- Two of these form the fork that holds a track roller at the end of a lift's arm.
- Datum: the roller's axis. The arm, a tube 63.5 wide and 101.6 mm high, ends 75 mm behind it.
- Roller: 100 mm across, 62 mm wide over its bush flanges, on a 40 mm pin.
- The pin's keeper takes two M8 screws, 28 mm in front of the axis and 44 mm apart.
- A 50.8 mm square cross tie butts on the inner cheek, 115 mm behind the axis and 20 mm below.
- Room: a guide begins 47.9 mm from the arm's middle; leave 3 mm for side play.
- Load: 30 kN on the roller, across the arm.
- Volume: 160 a year.

Flat plates on the arm's two sides make the fork directly: the 63.5 mm between them leaves the roller 1.5 mm of play. At 12.7 mm thick their outer faces lie 44.45 mm from the arm's middle, 3.5 mm clear of the guide.

Each cheek runs 190 mm back from the axis. It laps the arm by 115 mm and gives the tie a full seat. Its height of 114 mm stands 6.2 mm over the arm at top and bottom, as a ledge for the welds. The 46 mm nose keeps 6.4 mm of metal outside the keeper's threads.

At the arm's end, 15 kN × 75 mm on 12.7 × 114 mm gives 41 MPa, so S355 has ample reserve.

The plate is laser-cut, bored and tapped. The pin's hole is reamed in line once the pair is welded on.

The model, in build123d:

```python
"""Fork cheek."""

import math
from build123d import *

SIDES = (-1, 1)  # the keeper's two screws, below and above the axis
LUG_T = 12.7
END_PIN = 40
LEAD_IN = 1
SLOT_DEPTH = 6
KEEPER = (25, 70, 14, 44, 8)
CHEEK_BACK, CHEEK_H, CHEEK_R = 190, 114, 46


def turned(point, degrees):
    a = math.radians(degrees)
    return point[0] * math.cos(a) - point[1] * math.sin(a), point[0] * math.sin(a) + point[1] * math.cos(a)


CUT = Mode.SUBTRACT


def holes(points, d):
    with Locations(*points):
        Circle(d / 2, mode=CUT)


def rims(builder, d):
    return builder.edges().filter_by(GeomType.CIRCLE).filter_by(lambda edge: abs(2 * edge.radius - d) < 0.01)


def keeper_holes(pin, turn, keeper=KEEPER):
    return [turned((pin / 2 - SLOT_DEPTH + keeper[2], side * keeper[3] / 2), turn) for side in SIDES]


def eye_outline(corners, r):
    """Corners, anticlockwise, closed by two tangents to a round end about the origin."""
    touch = lambda p, way: math.degrees(math.atan2(p[1], p[0]) + way * math.acos(r / math.hypot(*p)))
    start, end = touch(corners[-1], 1), touch(corners[0], -1)
    with BuildSketch() as outline:
        with BuildLine():
            Polyline(turned((r, 0), end), *corners, turned((r, 0), start))
            CenterArc((0, 0), r, start, (end - start) % 360)
        make_face()
    return outline.sketch


def eye_plate(corners, r, pin, keeper_turn, thickness):
    """The pin's hole is reamed in line with its fellows once the lug is welded on."""
    with BuildPart() as lug:
        with BuildSketch():
            add(eye_outline(corners, r))
            Circle(pin / 2, mode=CUT)
            holes(keeper_holes(pin, keeper_turn), KEEPER[4])
        extrude(amount=thickness)
        chamfer(rims(lug, pin), LEAD_IN)
    return lug.part


top = CHEEK_H / 2

result = eye_plate([(-45, top), (-CHEEK_BACK, top), (-CHEEK_BACK, -top), (-45, -top)], CHEEK_R, END_PIN, 0, LUG_T)
```
